Between a motor's 30-tooth pinion and the 90-tooth ring of a track wheel, this gear passes on 1.3 N·m from the pinion at 70 rpm, and up to 89 N at the teeth in a stall, under water with fine grit. Its axis lies 48 mm from the pinion's and 93 mm from the wheel's, nearly in line between them, and the teeth are module 1.5 with 20 degrees of pressure angle; from the end face of the boss that holds its fixed steel axle, the pinion's teeth lie 1.2 to 9.2 mm back and the wheel's from 7.7 mm back to 0.3 mm beyond it, alongside the boss, which is about 18 mm across. From 0.3 mm beyond that face outward, the wheel's rim comes within 20 mm of this gear's axis. The axle is 12 mm thick for the first 5.8 mm beyond that face, tapers to 10 mm by 7.8 mm, and a cover's boss faces the gear 29.6 mm out; make 60,000 a year.

The centre distances fix the teeth: 2 × 48 / 1.5 − 30 = 34. I mould the gear in acetal, which water lubricates and hardly swells. The face is 8 mm wide, in line with the pinion's, and overlaps the wheel's by 6.5 mm. A stall gives 89 / (6.5 × 1.5 × 0.37) = 25 MPa at the tooth root. Each tooth is thinned by 0.125 mm for backlash.

The teeth lie beside the boss and the bearing lies beyond it. A short sleeve, 0.8 mm clear of the boss, joins the two by a 2.5 mm web at each end.

Both meshes push the gear the same way, with about 115 N together at the rated torque. A 29 mm long hub resists the tilt. It runs only on a 5 mm land at each end, one on the 12 mm step and one on the 10 mm step, with 0.2 mm of play. Between them the bore clears the axle, so grit has room and little rubs. The 12 mm step ends 0.5 mm beyond its land. A bore that narrowed from the land on would leave only 0.15 mm of play there, and the gear would bear on the step's edge instead of the land. So I carry the 12.2 mm bore straight on by 1 mm, to 6 mm from the hub's inner end.

CAD program (CadQuery, mm):

```python
"""Idler. z points outward along its axle; the end face of the boss that holds the axle lies at z = 152.2."""

import math
import cadquery as cq

MODULE, BACKLASH = 1.5, 0.25
IDLER_TEETH = 34
GEAR_IN, GEAR_OUT = 143, 151
WEB_IN, WEB = 152.5, 2.5
RIM_OUT = 182
AXLE_D = 12
AXLE_NOSE = 10
HUB_PLAY, HUB_LAND = 0.2, 5


def polar(x, z, distance, degrees):
    return x + distance * math.cos(math.radians(degrees)), z + distance * math.sin(math.radians(degrees))


def slope(degrees):
    return math.tan(math.radians(degrees))


def turned(points):
    """A ring about z with the section (r, z)."""
    return cq.Workplane("XZ").polyline(points).close().revolve(360, (0, 0, 0), (0, 1, 0))


def gear(teeth, tip=1.0, root=1.25, thin=BACKLASH / 2):
    """Involute teeth of 20 degrees, with a tooth on +x."""
    pitch = MODULE * teeth / 2
    base, top, foot = pitch * math.cos(math.radians(20)), pitch + tip * MODULE, pitch - root * MODULE

    def involute(r):
        a = math.acos(min(base / r, 1))
        return math.tan(a) - a

    def at(r, side, k):
        half = math.degrees((math.pi * MODULE / 2 - thin) / (2 * pitch) + involute(pitch) - involute(r))
        return polar(0, 0, r, 360 * k / teeth + side * half)

    profile = cq.Workplane("XY", origin=(0, 0, GEAR_IN)).moveTo(*at(foot, -1, 0))
    for k in range(teeth):
        if k:
            profile = profile.lineTo(*at(foot, -1, k))
        profile = (
            profile.threePointArc(at(pitch, -1, k), at(top, -1, k))
            .lineTo(*at(top, 1, k))
            .threePointArc(at(pitch, 1, k), at(foot, 1, k))
        )
    return profile.close().extrude(GEAR_OUT - GEAR_IN)


def axle_hub():
    """A hub that runs on a stepped, fixed axle by a short land at each end, between the boss that holds the axle and the cover's boss."""
    a, b, end, draft = (AXLE_D + HUB_PLAY) / 2, (AXLE_NOSE + HUB_PLAY) / 2, RIM_OUT - 0.5, HUB_LAND * slope(0.55)
    return turned([(a + draft, WEB_IN + 0.4), (a + 0.5, WEB_IN), (a + 3, WEB_IN), (b + 2.7, end), (b, end), (b + draft, end - HUB_LAND),
                   (a, WEB_IN + HUB_LAND + 1), (a, WEB_IN + HUB_LAND)])  # the wide bore runs on past its land, to clear the edge of the axle's step


def gear_rim(teeth, draft=-1):
    r = (MODULE * (teeth - 2.5) - 4) / 2
    end = r - (GEAR_OUT - GEAR_IN) * slope(draft)
    return gear(teeth).cut(turned([(0, GEAR_IN), (r, GEAR_IN), (end, GEAR_OUT), (0, GEAR_OUT)]))


root = MODULE * (IDLER_TEETH / 2 - 1.25)
web = turned([(8, WEB_IN), (9.8, WEB_IN), (9.9, GEAR_OUT - WEB), (root - 1, GEAR_OUT - WEB), (root - 1, GEAR_OUT), (12.3, GEAR_OUT), (12.2, WEB_IN + WEB), (8, WEB_IN + WEB)])

result = gear_rim(IDLER_TEETH, 1).union(web).union(axle_hub())
```
